We need the cross shaft that turns a toy's legs. Distances are from the body's centre plane, the same on both sides unless noted.

A plastic gear with a 1.98 mm bore, 6 mm long, is pressed on from the right. Its left end must come to rest at 5.25 mm to the left, so that its teeth stand over the worm. The shaft turns in wooden plates from 10.6 to 15.6 mm, in slots 2.3 mm wide and then 2.2 mm holes. The holes go on over the ends.

Plastic cranks are pushed on by hand, from 19.1 to 27.5 mm. Their sockets are round, 1.92 mm, for the first 3 mm and then 1.5 mm square. The two cranks have to stay parallel without any setting by eye.

When the legs land, 0.16 N·m comes in at the gear and leaves half to each side, and each leg presses with 5.5 N at 31.85 mm. Indoor use; 20,000 a year.

Wire of 2 mm fits every bore and hole, so the shaft can be headed from C45 wire with almost no waste. It is 55 mm long, and its ends reach the floors of the cranks' sockets.

At the wooden plate's outer face the legs bend it by 5.5 N × 16.25 mm = 89 N·mm, or 114 MPa. Half the torque puts about as much shear into a 1.5 mm square. C45 carries both.

Each end is squared to 1.5 mm over 5.5 mm. Both squares lie in line, so they hold the cranks parallel and carry the torque, while the round behind them grips. The ends have a 0.4 mm chamfer to find the sockets.

For the gear there is an upset collar, 3.2 mm in diameter and 0.8 mm long, starting 5.25 mm from the middle. It sets the gear's place without a gauge and stays well inside the wooden plates. The gear's seat gets a rolled knurl as a later step; the shape itself is plain there.

The part in FreeCAD (millimetres):

```python
"""Drive shaft."""

import FreeCAD as App
import Part
from FreeCAD import Vector

SHAFT_D = 2
SHAFT_LENGTH = 55
SQUARE = 1.5  # across the flats of a shaft's ends, which lie in line and clock its two cranks
SQUARE_LENGTH = 5.5
END_LEAD = 0.4  # chamfer of a shaft's ends
GEAR_FACE = 1.5
GEAR_STOP = (3.2, 0.8)  # upset on the drive shaft, for the gear's hub to stop on: diameter, length
GEAR_HUB_LENGTH = 4.5
GEAR_STOP_Y = GEAR_FACE / 2 + GEAR_HUB_LENGTH
END_CHAMFER = 0.2


def make_idler_shaft():
    shaft = Part.makeCylinder(SHAFT_D / 2, SHAFT_LENGTH, Vector(0, 0, -SHAFT_LENGTH / 2))
    shaft = shaft.makeChamfer(END_LEAD, [e for e in shaft.Edges if isinstance(e.Curve, Part.Circle)])
    # Both ends are squared where they lie inside the hubs
    for z in (-SHAFT_LENGTH / 2, SHAFT_LENGTH / 2 - SQUARE_LENGTH):
        around = Part.makeCylinder(SHAFT_D, SQUARE_LENGTH, Vector(0, 0, z))
        square = Part.makeBox(SQUARE, SQUARE, SQUARE_LENGTH, Vector(-SQUARE / 2, -SQUARE / 2, z))
        shaft = shaft.cut(around.cut(square))
    return shaft


plain = make_idler_shaft()
stop = Part.makeCylinder(GEAR_STOP[0] / 2, GEAR_STOP[1], Vector(0, 0, GEAR_STOP_Y))
top_rim = [e for e in stop.Edges if e.BoundBox.ZMin > GEAR_STOP_Y + GEAR_STOP[1] / 2]
stop = stop.makeChamfer(END_CHAMFER, top_rim)

result = plain.fuse(stop).removeSplitter()
Part.show(result)
```
